Each fuse holder is locked to its rail by one sliding piece, which has to snap in when the holder is pushed on and draw back with a screwdriver. Taking the middle of the rail's face as zero, X up and Y forward, in mm, the lower lip ends at X −17.5 and is 1 thick, and the holder ends at X −38. The slot in the holder is 15.3 wide and runs from Y −1.1 to −4.0; it allows 2.3 of travel, stopping a shoulder at X −22.8. In front of the slot, a pocket of the same width reaches to Y 4.3; its upper end, at X −23.5, must stop the catch on its way up. A coil spring of 3.1 bore pushes upward with 4 N along Y 1.6, its top end at X −26. We need 120,000 a year.

Snapping on and holding on are jobs for one nose. It reaches 1.8 mm behind the lip, and drawn back by 2.3 mm it clears the lip by 0.5. Its rear is ramped 2.4 mm over 3.5, so the lip pushes the catch aside as the holder goes on. The nose is thicker than the slide behind it, and that step at X −20.5 is the shoulder that ends the travel.

The slide is 2.5 mm thick and 14.8 wide, which leaves it free in its slot. A lug carries a 2.7 mm spigot, 4 long, that keeps the spring in line. The tail sticks out 3.5 mm below the holder, with a notch 1.7 mm wide for the screwdriver's tip.

I use unfilled flame-retardant nylon, since it slides well on the holder and the zinc and is tough under a screwdriver. The mould parts in the middle of the width, and everything, spigot included, draws without slides.

The part in build123d (millimetres):

```python
"""Rail catch."""

from build123d import *

RIB_DRAFT = 0.5
BACK = -5.5
SLOT = 1.3
HOOK = 15.5
HOLDER_END = 38
CARRIER_W = 14.8
CATCH_T = 2.5
CATCH_LUG = (-26, -23.5)
CATCH_HEEL = -20.5
SPRING_D = 4
SPRING_Y = 1.6
LOW = (Align.CENTER, Align.CENTER, Align.MIN)


def pull(amount, mode=Mode.ADD, angle=RIB_DRAFT):
    """Extrudes the last sketch with draft: it narrows as it goes."""
    plane = BuildPart._get_context().pending_face_planes[0]
    neutral = Plane(plane.origin, z_dir=plane.z_dir * amount)
    for solid in extrude(amount=amount, dir=plane.z_dir, mode=Mode.PRIVATE).solids():
        sides = [f for f in solid.faces() if abs(f.normal_at().dot(neutral.z_dir)) < 0.01]
        add(solid.draft(sides, neutral, angle), mode=mode)


def rod(d, z0, z1, mode=Mode.ADD):
    with Locations((0, 0, min(z0, z1))):
        Cylinder(d / 2, abs(z1 - z0), align=LOW, mode=mode)


front, back, tail, nose = -SLOT, -SLOT - CATCH_T, -HOLDER_END - 3.5, -HOOK - 0.2
with BuildPart() as catch:
    with BuildSketch():  # ramped nose, spring lug and a notch for a screwdriver
        Polygon((nose, front), (CATCH_LUG[1], front), (CATCH_LUG[1], SPRING_Y + 2.3), (CATCH_LUG[0], SPRING_Y + 2.3), (CATCH_LUG[0], front),
                (tail + 3, front), (tail + 3, front - 1.2), (tail + 1.3, front - 1.2), (tail + 1.3, front), (tail, front), (tail, back), (CATCH_HEEL, back),
                (CATCH_HEEL, BACK + 0.2), (nose - 2.4, BACK + 0.2), (nose, front - 0.5), align=None)
    pull(CARRIER_W / 2)
    mirror(about=Plane.XY)
    with Locations(Pos(CATCH_LUG[0], SPRING_Y) * Rot(0, -90, 0)):
        rod(SPRING_D - 1.3, -1, 4)

result = catch.part
```
